Fingers, often gloved, turn this knob to set the speed or the temperature of a hotplate stirrer, and must see its position over 300 degrees of travel. Measured from the panel's face, its 6 mm shaft ends 17 mm up and is flatted to 4.5 mm over the last 12 mm; a fixed nut 14 mm across corners and a bush surround the shaft up to 3 mm high, on a washer 15 mm across. The knob transmits up to 0.1 N m, pulls off for service, carries a bright disc 13.5 mm across and 0.5 mm thick on its end, and works near mains parts at up to 60 C; each product has two, so 8,000 are needed a year.

Moulded PC-ABS in a V0 grade suits 8,000 a year and the mains parts behind the panel. A 25 mm skirt covers the nut and washer, and a groove in it is the pointer. The grip tapers from 18 to 17 mm, which lets it leave the mould, and 18 shallow flutes give gloved fingers a hold.

The inside is cored out to walls of about 1.8 mm, so that thick sections don't sink. A 10 mm hub remains in the middle. It starts 6 mm above the rim, so with the rim 1 mm off the panel it clears the bush by 4 mm.

The hub's flatted bore is at least 0.3 mm larger all round than the shaft. A thin D-shaped spring clip fills that space, carries the torque and lets the knob pull off, with no screw thread in plastic. A 0.5 mm recess takes the disc.

The model, in FreeCAD:

```python
"""Knob. Its origin lies in the plane of the skirt's rim, 1 mm above the panel's face; z runs outward along the shaft. Only SHAFT_TOP counts from the panel's face."""

import math

import FreeCAD as App
import Part
from FreeCAD import Vector

KNOB_GAP, KNOB_H = 1, 18.5
SKIRT_D, SKIRT_H, SHOULDER_H = 25, 3.5, 6
GRIP_D, GRIP_TOP_D = 18, 17
FLUTES, FLUTE_D, FLUTE_DEPTH = 18, 2.4, 0.45
CAP_D, CAP_T = 13.5, 0.5
KNOB_WALL, KNOB_HUB_D, KNOB_HUB_Z = 1.8, 10, 6
SHAFT_D = 6
SHAFT_FLAT = 4.5
SHAFT_TOP = 17
KNOB_CLIP_T = 0.3
KNOB_ROOF = SHAFT_TOP - KNOB_GAP


def turned(points, fillet, inner):
    """Revolve an (r, z) outline about z and round its edges above the base and beyond the radius inner."""
    outline = Part.makePolygon([Vector(r, 0, z) for r, z in points])
    solid = Part.Face(outline).revolve(Vector(0, 0, 0), Vector(0, 0, 1), 360)
    edges = [
        e for e in solid.Edges
        if isinstance(e.Curve, Part.Circle) and e.Curve.Radius > inner and e.Curve.Center.z > 0.1
    ]
    return solid.makeFillet(fillet, edges)


def flatted(z, d, across):
    x = across - d / 2
    y = math.sqrt((d / 2) ** 2 - x**2)
    start, end = Vector(x, y, z), Vector(x, -y, z)
    arc = Part.Arc(start, Vector(-d / 2, 0, z), end)
    return Part.Wire([arc.toShape(), Part.LineSegment(end, start).toShape()])


def knob_room():
    """The knob is cored out round its hub, whose flatted bore takes the clip."""
    rim, grip, top, hub = SKIRT_D / 2 - KNOB_WALL, GRIP_D / 2 - KNOB_WALL, GRIP_TOP_D / 2 - KNOB_WALL, KNOB_HUB_D / 2
    room = turned(
        [(0, 0), (rim, 0), (rim - 0.2, SKIRT_H - 1.2), (grip, SHOULDER_H - 1.4), (top, KNOB_ROOF), (hub + 0.2, KNOB_ROOF), (hub, KNOB_HUB_Z), (0, KNOB_HUB_Z), (0, 0)],
        0.6,
        hub + 0.1,
    )

    d, across = SHAFT_D + 2 * KNOB_CLIP_T, SHAFT_FLAT + 2 * KNOB_CLIP_T
    spread = 2 * KNOB_ROOF * math.tan(math.radians(0.6))
    bore = Part.makeLoft([flatted(0, d + spread, across + spread), flatted(KNOB_ROOF, d, across)], True, True)
    return room.fuse(bore)


def knob_outside():
    lean = (GRIP_D - GRIP_TOP_D) / 2
    flute_r = GRIP_D / 2 + FLUTE_D / 2 - FLUTE_DEPTH
    knob = turned(
        [(0, 0), (SKIRT_D / 2, 0), (SKIRT_D / 2 - 0.2, SKIRT_H), (GRIP_D / 2, SHOULDER_H), (GRIP_TOP_D / 2, KNOB_H), (0, KNOB_H), (0, 0)],
        0.8,
        0.1,
    )

    circle = Part.makeCircle(FLUTE_D / 2, Vector(flute_r, 0, SHOULDER_H + 1), Vector(0, 0, 1))
    flute = Part.Face(Part.Wire(circle)).extrude(Vector(-lean, 0, KNOB_H - SHOULDER_H))
    for i in range(FLUTES):
        knob = knob.cut(flute.rotated(Vector(0, 0, 0), Vector(0, 0, 1), i * 360 / FLUTES))

    # the pointer, a groove in the skirt
    points = [(GRIP_D / 2 + 0.8, SHOULDER_H - 1), (SKIRT_D / 2, SKIRT_H - 0.6), (SKIRT_D / 2, SHOULDER_H), (GRIP_D / 2 + 0.7, SHOULDER_H)]
    outline = Part.makePolygon([Vector(x, -0.5, z) for x, z in points + points[:1]])
    pointer = Part.Face(outline).extrude(Vector(0, 1, 0))
    cap = Part.makeCone(CAP_D / 2 + 0.1, CAP_D / 2 + 0.15, CAP_T, Vector(0, 0, KNOB_H - CAP_T))
    return knob.cut(pointer).cut(cap)


result = knob_outside().cut(knob_room())
Part.show(result)
```
